A rocking plate in a robot gripper needs a strong push on one side, which yields when the plate tilts. This part passes a spring's force to the plate.

All heights are measured down from the inner face of the closed end of the spring's sleeve.
- Sleeve: bore 9.3 mm, open at 21.4 mm. Its end wall is 1 mm thick with a 4 mm hole.
- Spring: 5.7 mm inside, 9.1 mm outside, 20.4 mm long as fitted, pressing on the end wall. It gives 126 N, and 212 N at full tilt.
- Plate: 7075 aluminium, its face at 32 mm when level. It tilts 8° any way.
- The part must be held in the sleeve before assembly, and stop solid after 3 mm of travel.
- One per gripper, 200 a year; expect 100,000 full strokes.

The contact with the tilting plate settles the lower end. A flat end would ride on its edge, so the 6 mm stem has a crown of 18 mm radius. At 8° the middle of the contact moves 18 × sin 8° = 2.51 mm. At 212 N the contact is 0.36 mm in radius, so it reaches 2.51 + 0.36 = 2.87 mm, inside the stem's 3 mm. The contact pressure is about 760 MPa, below the roughly 800 MPa at which the aluminium starts to yield. A crown of 20 mm would lower it to about 710 MPa, but its contact would reach 2.78 + 0.38 = 3.16 mm and run 0.16 mm over the stem's edge, which raises the pressure there and can dent the plate.

A collar, 9.2 mm wide and 1 mm thick, takes the spring and guides the pin in the sleeve. It is kept thin to leave length for the spring. Above it a 5 mm shank steadies the coils and ends 3 mm short of the end wall, which makes the solid stop. A 3.94 mm tail passes the wall's hole and is grooved for an E-clip, which holds pin, spring and sleeve together as one unit.

It is turned from hardened stainless 420: shank and guide first, then stem and crown in a second set-up.

The part in OpenSCAD (millimetres):

```openscad
// Bias pin.

$fn = 96;

LEAD_IN = 0.3;
PLAY = 0.05;
PIN_PLAY = 0.06;  // of the tail in the end wall's hole
CARRIAGE_Z = 98;
EQUALISER_Z = 80;
EQUALISER_T = 6;
CENTRING_TRAVEL = 3;
CENTRING_GUIDE_D = 5;
BIAS_STEM_D = 6;
BIAS_CROWN_R = 18;  // keeps the whole contact inside the stem's edge at full tilt
BIAS_COLLAR_T = 1;
SLEEVE_BORE = 9.3;
SLEEVE_TOP = 119;
SLEEVE_END_T = 1;
SLEEVE_FLANGE_T = 1;
SLEEVE_SINK = 1.2;
SLEEVE_SKIRT = 1.6;  // the sleeve goes on below its flange, to give the spring its length
SLEEVE_Z = CARRIAGE_Z + SLEEVE_SINK - SLEEVE_FLANGE_T - SLEEVE_SKIRT;
BIAS_SPRING_FITTED_LENGTH = SLEEVE_TOP - SLEEVE_END_T - SLEEVE_Z - BIAS_COLLAR_T;  // closed ends; 126 N, and 212 N at full tilt
PIN_D = 4;
PIN_TAIL = 1;
CLIP_GROOVE_D = 3.2;
CLIP_T = 0.6;

// A pin's shank along -z from its shoulder, with the groove for an E-clip.
function clip_end(grip, play = PLAY) =
    let (r = (PIN_D - play) / 2, groove = grip + CLIP_T + PLAY, end = groove + PIN_TAIL)
    [
        [0, -end], [r - LEAD_IN, -end], [r, LEAD_IN - end], [r, -groove],
        [CLIP_GROOVE_D / 2, -groove], [CLIP_GROOVE_D / 2, -grip], [r, -grip], [r, 0]
    ];

BIAS_Z = SLEEVE_TOP - SLEEVE_END_T - CENTRING_TRAVEL;
BIAS_GRIP = SLEEVE_TOP - BIAS_Z - PLAY;
BIAS_SEAT = BIAS_SPRING_FITTED_LENGTH - CENTRING_TRAVEL;
BIAS_L = BIAS_Z - EQUALISER_Z - EQUALISER_T;
BIAS_COLLAR_R = SLEEVE_BORE / 2 - PLAY;
BIAS_CROWN_ANGLE = asin(BIAS_STEM_D / 2 / BIAS_CROWN_R);
CROWN_STEPS = 12;

// The crown's arc, from the stem's edge to the axis.
BIAS_CROWN = [
    for (i = [CROWN_STEPS:-1:0])
        let (a = BIAS_CROWN_ANGLE * i / CROWN_STEPS)
        [BIAS_CROWN_R * sin(a), BIAS_L - BIAS_CROWN_R * (1 - cos(a))]
];

BIAS_PROFILE = concat(
    clip_end(BIAS_GRIP, PIN_PLAY),
    [
        [CENTRING_GUIDE_D / 2, 0],
        [CENTRING_GUIDE_D / 2, BIAS_SEAT],
        [BIAS_COLLAR_R, BIAS_SEAT],
        [BIAS_COLLAR_R, BIAS_SEAT + BIAS_COLLAR_T],
        [BIAS_STEM_D / 2, BIAS_SEAT + BIAS_COLLAR_T]
    ],
    BIAS_CROWN
);

// Its crown bears on the rocking plate, called EQUALISER above.
//
// z = 0 is the shank's end, 3 mm below the inner face of the sleeve's end wall; +z points down to the plate.
module bias_pin() {
    rotate_extrude()
        polygon(BIAS_PROFILE);
}

bias_pin();
```
